Two of these plates, 3,000 a year, form the top and bottom of a small gripper's box and tie its actuator to the back plate. With x forward from the back plate's rear face and y from the centre line, the 12 mm thick back plate is 43.6 mm wide and has M3 threads in its end at x = 8.5, y = ±16; the actuator's M4 threads lie at x = 82 and 94 on the centre line, and 3 mm side panels, screwed on at x = 23 and 101, bring the box to 50 mm wide. The robot's forearm comes close behind x = 5, the jaws sweep past from x = 112, and the gripper holds 0.5 kg about 240 mm ahead of the datum.

The loads are small, so the edge threads for the side panels set the thickness. In 8 mm plate an M3 thread keeps 2.5 mm of metal on each side. 6061-T6 holds those threads and adds little weight at the end of the arm.

The outline is flat, so it is laser-cut: 103 mm long, from x = 5 to 108, which clears both the forearm and the jaws. The body is 44 mm wide, and the two panels make it 50. A 14 mm tab on each side stands out by the panel's 3 mm, so the panels are placed before their screws go in.

The actuator's M4 holes are countersunk to keep the outside flat. The back plate's screws pass through plain 3.4 mm holes. The edge threads are tapped 6 mm deep in a jig. There is also a 12 mm hole and a 24 × 8 mm slot.

The model, in OpenSCAD:

```openscad
// Box plate. The back plate's rear face lies at x = 85, the centre line at y = 0
// and the plate's inner face at z = 0. The windows are the side panels.

$fn = 96;
eps = 0.1;

FLANGE_X = 75;
PITCH_M3 = 0.5;
CLEAR_M3 = 3.4;
CLEAR_M4 = 4.5;
SUNK_HEAD_M4 = 8.96;  // ISO 10642: across

ADAPTER_THICK = 10;

BOX_WIDE = 50;
BOX_STEP = 5;
BOX_PLATE = 8;
BOX_FRONT = 193;
BOX_WINDOW = 3;
BOX_HOLE = [105, 12];           // x, diameter
BOX_BACK_SCREWS = [93.5, 32];   // x, distance apart
BOX_WINDOW_SCREWS = [108, 186];
BOX_SLOT = [137, 24, 8];        // x, overall length, width
BOX_TAB = 14;

ACTUATOR_SCREWS = [167, 179];

BOX_BACK = FLANGE_X + ADAPTER_THICK + BOX_STEP;  // the box starts 5 mm ahead of the back plate's rear face, to clear the forearm until the robot's wrist is on its end stop
BOX_SIDE = BOX_WIDE / 2 - BOX_WINDOW;

// A place whose z axis points to the robot's left; right likewise.
module left(x, y, z) {
    translate([x, y, z]) rotate([-90, 0, 0]) children();
}

module right(x, y, z) {
    translate([x, y, z]) rotate([90, 0, 0]) children();
}

// A profile of [diameter, z] revolved about z.
module turned(profile) {
    rotate_extrude() polygon([for (p = profile) [p[0] / 2, p[1]]]);
}

// A drilled hole with a conical point, going down from z = 0; sink is the countersink's diameter.
module drilled(d, depth, sink = 0) {
    mouth = sink > 0 ? [[sink, 3], [sink, 0], [d, (d - sink) / 2]] : [[d, eps]];
    turned(concat([[0, mouth[0][1]]], mouth, [[d, -depth], [0, -depth - 0.3 * d]]));
}

// A tapped hole; it is drilled three pitches deeper than its thread.
module tapped(size, pitch, thread) {
    drilled(size - pitch, thread + 3 * pitch);
    translate([0, 0, -thread]) cylinder(d = size, h = thread + eps);
}

module box_plate_flat() {
    difference() {
        union() {
            translate([BOX_BACK, -BOX_SIDE]) square([BOX_FRONT - BOX_BACK, 2 * BOX_SIDE]);
            translate([BOX_SLOT[0], 0]) square([BOX_TAB, BOX_WIDE], center = true);  // tabs that place the windows
        }
        translate([BOX_HOLE[0], 0]) circle(d = BOX_HOLE[1]);
        hull()
            for (k = [-1, 1])
                translate([BOX_SLOT[0] + k * (BOX_SLOT[1] - BOX_SLOT[2]) / 2, 0]) circle(d = BOX_SLOT[2]);
    }
}

module box_plate_features() {
    middle = BOX_PLATE / 2;

    // Actuator screws
    for (x = ACTUATOR_SCREWS)
        translate([x, 0, BOX_PLATE]) drilled(CLEAR_M4, BOX_PLATE + 1, sink = SUNK_HEAD_M4);

    // Back plate screws
    for (k = [-1, 1])
        translate([BOX_BACK_SCREWS[0], k * BOX_BACK_SCREWS[1] / 2, BOX_PLATE]) drilled(CLEAR_M3, BOX_PLATE + 1);

    // Window screws
    for (x = BOX_WINDOW_SCREWS) {
        left(x, BOX_SIDE, middle) tapped(3, PITCH_M3, 6);
        right(x, -BOX_SIDE, middle) tapped(3, PITCH_M3, 6);
    }
}

difference() {
    linear_extrude(BOX_PLATE) box_plate_flat();
    box_plate_features();
}
```
